The top of a robot's tool shaft turns in this part, which rides on the lift carriage. The carriage moves on its own rail. The shaft is placed by a nut further down, so this part must be able to shift 0.3 mm sideways before it is tightened.

Datum: the shaft's axis and the carriage's top face. The carriage is 52 mm thick, with a 55.6 mm bore and four M6 threads on a 47 mm square. Two angular contact bearings, 25 × 47 × 12 mm, run on the shaft. A shaft shoulder bears on the lower one at z −52, and a locknut on the upper one at z 8. They should resist tilting.

In a buffer stop the shaft pulls down with 3.5 kN. The cover's wall is 40 mm in front of the axis. Quantity: 400 a year.

To resist tilting, the bearings stand as far apart as the shaft allows, one at each end of a 60 mm long sleeve. Their middles are 48 mm apart. They are mounted back to back, each outer ring against an inner shoulder.

The sleeve is milled from 6061-T6. Its body is 55 mm across, which leaves 0.3 mm all round in the carriage and a 4 mm wall outside the 47 mm seats. A flange 66 mm square and 8 mm thick rests on the carriage. Its four 6.6 mm holes give the M6 screws the same 0.3 mm of float.

The bore between the seats is 41 mm. The shoulder then has 415 mm², and 3.5 kN presses on it with 8.4 MPa.

CAD program (CadQuery, mm):

```python
"""Bearing sleeve. Two angular contact bearings, back to back at its ends, hold the shaft's top: the rail steadies it there, and the spline nut below.

Drawn where it stands in the robot, with the carriage at the top of its stroke: the shaft's axis is at x = 550, y = 0, and the carriage's top face at z = 1116.
"""

import cadquery as cq

ARM_2 = 550
STROKE = 400
OVERTRAVEL = 4                  # the lift has this much room past each end of its stroke before it meets a buffer
TIGHT = 0.02                    # comes off the N7 seat of an outer ring; the housing is warmed to take it
SCREW_BLOCK = dict(top=604)
SCREW_CAP = dict(t=8, gap=0.5)      # the cap over the ball screw's bearings; the gap under its flange lets it bear on their outer rings
SCREW_CAP_Z = SCREW_BLOCK["top"] + SCREW_CAP["gap"]
BUFFER = dict(l=50, sunk=2.5)
CARRIAGE_Z = SCREW_CAP_Z + SCREW_CAP["t"] + BUFFER["l"] - BUFFER["sunk"] + OVERTRAVEL + STROKE
CARRIAGE = dict(t=52)
CARRIAGE_TOP = CARRIAGE_Z + CARRIAGE["t"]
SLEEVE = dict(d=55, flange=66, r=10, t=8, pitch=47, shoulder=41)
SLEEVE_TOP = CARRIAGE_TOP + SLEEVE["t"]
BEARINGS = {"7005": (25, 47, 12)}

CLEAR = {6: 6.6}
LEAD_IN = 0.5

seat_d, seat_depth = BEARINGS["7005"][1] - TIGHT, BEARINGS["7005"][2]

flange = (
    cq.Workplane("XY", origin=(ARM_2, 0, CARRIAGE_TOP))
    .rect(SLEEVE["flange"], SLEEVE["flange"])
    .extrude(SLEEVE["t"])
    .edges("|Z")
    .fillet(SLEEVE["r"])
)

holder = (
    cq.Workplane("XY", origin=(ARM_2, 0, CARRIAGE_Z))
    .circle(SLEEVE["d"] / 2)
    .extrude(CARRIAGE["t"])
    .union(flange)
)

# upper seat and shoulder, then lower seat
holder = (
    holder.faces(">Z")
    .workplane(origin=(ARM_2, 0, SLEEVE_TOP))
    .cboreHole(SLEEVE["shoulder"], seat_d, seat_depth)
    .faces("<Z")
    .workplane(origin=(ARM_2, 0, CARRIAGE_Z))
    .circle(seat_d / 2)
    .cutBlind(-seat_depth)
)

# lead-ins
holder = holder.faces("<Z").edges().chamfer(LEAD_IN)
holder = holder.faces(">Z").edges(cq.selectors.RadiusNthSelector(-1)).chamfer(LEAD_IN)

# screws
holder = (
    holder.faces(">Z")
    .workplane(origin=(ARM_2, 0, SLEEVE_TOP))
    .rarray(SLEEVE["pitch"], SLEEVE["pitch"], 2, 2)
    .hole(CLEAR[6], SLEEVE["t"])
)

result = holder
```
